- Ties an upright mast to the lower rail of a travelling carriage.
- Behind it: two flanged guide blocks on a level rail, centred 240 mm left and right of the mast's middle. Each is 100 mm high, with four M10 threads at 62 mm along the rail and 82 mm across.
- In front: two mast tubes, 50 mm wide, centred 125 mm left and right.
- A lifting slide passes 25 mm in front of the blocks' faces, right over some of the screws.
- At the end of travel the mast's middle is 310 mm from a buffer's face; the plate must meet it there and take 18 kN.
- Each block pushes with 1.75 kN. One per machine, 40 machines a year.

The buffers set the length: 310 mm to each side makes 620 mm, so the plate's own ends are the strikers. The height is 120 mm, 10 mm more than the blocks above and below.

Thickness comes from the gap. The slide passes 25 mm in front of the blocks, so a 20 mm plate leaves 5 mm of air, and no screw head may stand out. The eight M10 holes are counterbored 11 mm deep, which hides the 10 mm heads and leaves 9 mm under them.

Between block and tube edge the lever is 90 mm. Bending is 1,750 x 90 / 8,000 = 20 MPa, low for S235. The plate is laser-cut and welded to the tubes. Only then is it faced and drilled, because welding would pull the blocks' seat out of plane.

CAD program (OpenSCAD, mm):

```openscad
// Lower carriage plate, drawn lying flat: z = 0 is the face on the guide blocks, z points to the front and y points up.

$fn = 96;
eps = 0.01;

LOWER_PLATE = [620, 120, 20];
CORNER_R = 5;
CARRIAGE_BLOCK_X = 240;
G35_HOLES = [62, 82];  // ISO 12090 size 35, flanged block
CLEARANCE = 11;        // M10
SINK_D = 17.5;
SINK = 11;
SIDES = [-1, 1];

CARRIAGE_HOLES = [
    for (s = SIDES, i = SIDES, j = SIDES)
        [s * CARRIAGE_BLOCK_X + i * G35_HOLES.x / 2, j * G35_HOLES.y / 2]
];


// Through hole with its counterbore in the top face of a plate from z = 0 to z = depth.
module counterbored(depth) {
    translate([0, 0, -eps])
        cylinder(d = CLEARANCE, h = depth + 2 * eps);
    translate([0, 0, depth - SINK])
        cylinder(d = SINK_D, h = SINK + eps);
}


module plate() {
    difference() {
        linear_extrude(LOWER_PLATE.z)
            offset(r = CORNER_R)
                square([LOWER_PLATE.x - 2 * CORNER_R, LOWER_PLATE.y - 2 * CORNER_R], center = true);
        for (p = CARRIAGE_HOLES)
            translate(p)
                counterbored(LOWER_PLATE.z);
    }
}

plate();
```
